- Half of a split ring nut that drives three jaws in a drill chuck and is tightened by a toothed key. The halves meet on a plane through the axis. z runs back from the chuck's front face.
- Lies in a groove from z 21 to 28 with a 17 mm floor; goes in from the side.
- Turns on a 23.94 mm nose that ends at z = 21, with a 0.5 mm chamfer on that edge.
- Jaw teeth: 60° V grooves, 1.5 mm pitch along the axis, on a 15° cone of 9.47 mm pitch radius at z = 21, widening backwards. One start, right hand.
- Key: 10 teeth, axis radial at z = 13. Its pinion grows from 9 mm diameter, 12 mm from the chuck's axis, to 13.2 mm at 16.8 mm. About 3 key turns per nut turn.
- Sleeve: 31.50 mm bore, 33.6 mm outside, pushed on from the rear up to z = 21.6; holds the halves together.
- Load: 10 N m from the key, about 690 N on a tooth; 2.4 kN thrust backwards.
- The maker can't fracture-split parts.
- 10,000 a year.

A toothed half ring in this number suits pressing and sintering: the die forms the gear teeth and the joint together. Bore, thread and seats are then cut with both halves keyed as a pair, so one thread runs through both. The pair is hardened and ground, and stays together.

The full gear has 32 teeth, for a ratio of 3.2. The split runs through tooth gaps, so no tooth is cut in two. Tooth roots are rounded to 0.7 mm at the rim, because a sharp root in sintered steel would start cracks.

Each half has one V tongue and one notch. Here the tongue is 2.0 mm wide and the notch 1.4 mm, so two halves of this kind can't close.

The 24 mm bore runs on the nose with 0.06 mm of play. The seat, 31.57 mm, is 0.07 mm tight in the sleeve and has a 0.8 mm lead-in. The nut stands 0.08 mm clear of each groove face.

CAD program (CadQuery, mm):

```python
"""Nut half A. One thread runs through both halves, so that they differ by half a pitch."""

from math import cos, radians, tan
import cadquery as cq

EDGE, CORNER = 0.3, 0.5  # broken edges, inside corners
KEY_Z = 13
GROOVE_Z0 = 21
GROOVE_Z1 = 28
BODY_L = 46.5
SLANT = 15
TOOTH_Z = 3.7
SLOPE = tan(radians(SLANT))
PITCH, FLANK, THREAD_PLAY = 1.5, 30, 0.07
THREAD_R, THREAD_CREST, THREAD_ROOT = 9.47, 0.35, 0.2  # pitch radius at the front, crest height, root width
VEE = tan(radians(FLANK))
VEE_H = PITCH / 4 / VEE * (1 - (VEE * SLOPE) ** 2) + THREAD_PLAY  # from the pitch cone to the point of a groove
THREAD_DEPTH = VEE_H - THREAD_ROOT / 2 / VEE
JAW_STEP = PITCH / cos(radians(SLANT))  # along the slant of the thread's cone, for one turn
GEAR_TEETH, GEAR_D0, GEAR_D = 32, 25, 33.4
GEAR_TIP, GEAR_ROOT = 16.5, 23.5  # cone angles from the cross plane
GEAR_GAP, GEAR_FLANK = 1.1, 17.5  # width of a gap's floor at the rim, pressure angle
GEAR_FILLET = 0.7  # root radius at the rim; it ends below the tips of the key's teeth
GEAR_BORE, GEAR_BORE_Z, NUT_D, NUT_PLAY = 24, 18.4, 31.57, 0.08
LEAD_IN = 0.8  # length of the taper that starts the sleeve on the nut
TONGUE_R, TONGUE_WIDTHS = 13.9, (2, 1.4)
NUT_Z0, NUT_Z1 = GROOVE_Z0 + NUT_PLAY, GROOVE_Z1 - NUT_PLAY
SLEEVE_Z = 21.6


def pitch_radius(z):
    return THREAD_R + (z - GROOVE_Z0) * SLOPE


def nut_groove(half):
    """z of the first turn of the thread's groove, in the middle of a nut half."""
    z = TOOTH_Z - PITCH / 2 * (1 - VEE * SLOPE) + half * PITCH / 2
    return z + (GROOVE_Z0 - z) // PITCH * PITCH


def make_gear_gap():
    """One tooth space with its round root; it tapers toward the apex of the cones."""
    root, top = (GEAR_D / 2 * tan(radians(angle)) for angle in (GEAR_ROOT, GEAR_TIP - 1))
    mouth = GEAR_GAP / 2 + (root - top) * tan(radians(GEAR_FLANK))
    outline = [(-mouth, top), (mouth, top), (GEAR_GAP / 2, root), (-GEAR_GAP / 2, root), (-mouth, top)]
    sections = []
    for share in (0.5, 1.1):
        section = (
            cq.Sketch()
            .polygon([(share * y, KEY_Z + share * z) for y, z in outline])
            .vertices(">Y")
            .fillet(share * GEAR_FILLET)
            .reset()
        )
        sections.append(section.moved(cq.Location(cq.Vector(0, 0, share * GEAR_D / 2))))
    return cq.Workplane("YZ").placeSketch(*sections).loft(ruled=True)


def make_nut_side(half):
    """What lies on one half's side of the split. Pressed V tongues key the halves in place of a cracked face."""
    tongues = [(x, y + dy) for y, w in ((-TONGUE_R, TONGUE_WIDTHS[half]), (TONGUE_R, TONGUE_WIDTHS[1 - half]))
               for x, dy in ((0, -w / 2), (y / TONGUE_R * w / 2 * VEE, 0), (0, w / 2))]
    return (
        cq.Workplane("XY")
        .polyline([(GEAR_D, -GEAR_D), (0, -GEAR_D), *tongues, (0, GEAR_D), (GEAR_D, GEAR_D)])
        .close()
        .extrude(BODY_L)
    )


def make_nut_blank(half, journal=GEAR_BORE / 2, seat=NUT_D / 2, rear=NUT_Z1):
    """Half the nut with its gear teeth, before the thread is cut."""
    tips = [(d / 2, KEY_Z + d / 2 * tan(radians(GEAR_TIP))) for d in (GEAR_D0, GEAR_D)]
    cone = [(pitch_radius(z) - THREAD_CREST, z) for z in (rear, NUT_Z0)]
    blank = (
        cq.Workplane("XZ")
        .polyline([(journal, GEAR_BORE_Z), *tips, (GEAR_D / 2, SLEEVE_Z), (seat, SLEEVE_Z), (seat, rear), *cone])
        .lineTo(journal - CORNER, NUT_Z0)
        .tangentArcPoint((CORNER, -CORNER))
        .close()
        .revolve(360, (0, 0, 0), (0, 1, 0))
    )
    gap = make_gear_gap().val()
    gaps = cq.Workplane("XY").polarArray(0, 0, 360, GEAR_TEETH).eachpoint(lambda loc: gap.moved(loc))
    return blank.cut(gaps).intersect(make_nut_side(half))


half = 0

arc, deep, grooves = 200, THREAD_DEPTH + THREAD_CREST, cq.Workplane("XY")
for turn in range(int((GROOVE_Z1 - GROOVE_Z0) / PITCH) + 3):
    z = nut_groove(half) + (turn - arc / 720) * PITCH
    r = pitch_radius(z) + THREAD_DEPTH
    flanks = [(r - d, z + side * (THREAD_ROOT / 2 + d * VEE)) for side, d in ((-1, 0), (1, 0), (1, deep), (-1, deep + EDGE))]
    # on a cone, the helix's pitch and height are measured along the slant
    path = cq.Wire.makeHelix(JAW_STEP, JAW_STEP * arc / 360, r, center=cq.Vector(0, 0, z), angle=SLANT)
    groove = cq.Workplane("XZ").polyline(flanks).close().sweep(path, isFrenet=True)
    grooves.add(groove.rotate((0, 0, 0), (0, 0, 1), -arc / 2))

# the lead-in for the sleeve
lead_in = (
    cq.Workplane("XZ")
    .polyline([
        (NUT_D / 2 - 2 * EDGE, NUT_Z1 + LEAD_IN),
        (NUT_D / 2 + EDGE, NUT_Z1 + LEAD_IN),
        (NUT_D / 2 + EDGE, NUT_Z1 - 2 * LEAD_IN),
    ])
    .close()
    .revolve(360, (0, 0, 0), (0, 1, 0))
)

result = make_nut_blank(half).cut(lead_in).cut(grooves)
```
